- Ties the side wall of a shaker's cover to the chassis floor. One on the left and one on the right, so 2,000 a year.
- Datum: the inside corner where wall and floor meet at 90°, at the middle of the rail.
- Wall: 2.5 mm aluminium 5052, painted later. Its outside must show no fastener.
- Floor: two M4 screws come up from below, 72.5 mm either side of the middle and 8 mm from the wall. Nobody can reach inside to hold a nut.
- On the right side only, an upright M4 earth stud stands at the middle, 8 mm from the wall.
- Drain holes in the floor start 16.5 mm from the wall and must stay open.
- The shaker weighs 56 N and is lifted by its cover. Count on the four floor screws alone, 14 N each.

Two faces at a right angle call for an angle, and stock 15 x 15 x 2 mm section needs only sawing and drilling. In 6063-T6 it can be stitch-welded to the cover from inside, which leaves no fastener on the outer face.

The floor leg takes two M4 clinch nuts in 5.4 mm holes. They are pressed in from above before welding, so the screws pull them onto the leg and no one has to hold them. At 8 mm from the wall, a 7.9 mm nut body clears the upright leg by 2 mm. The 15 mm leg stops 1.5 mm short of the drains.

A screw's 14 N acts 6 mm from the upright leg's face: 84 N mm on a strip 20 mm wide and 2 mm thick is 6 MPa, little even for metal softened by the weld.

The length is 165 mm, with 10 mm beyond each nut's centre. The 4 mm stud hole is in the middle of every rail, so one part serves both sides and the left one's hole stays empty.

CAD program (build123d, mm):

```python
"""Floor rail."""

from build123d import *

CLINCH_4 = 5.4
LUG, LUG_T, LUG_END, LUG_HOLE = 15, 2, 10, 8  # the angle's leg and thickness, from a nut to the rail's end, from the wall to the holes
RAIL_SCREWS = (-72.5, 72.5)
STUD_HOLE = 4
nuts = RAIL_SCREWS
studs = [0]

with BuildPart() as bar:
    with BuildSketch(Plane.YZ):
        Polygon((0, 0), (LUG, 0), (LUG, LUG_T), (LUG_T, LUG_T), (LUG_T, LUG), (0, LUG), align=None)
    extrude(amount=max(nuts) + LUG_END, both=True)
    for d, places in ((CLINCH_4, nuts), (STUD_HOLE, studs)):
        for x in places:
            with Locations((x, LUG_HOLE, LUG_T)):
                Hole(d / 2)

result = bar.part
```
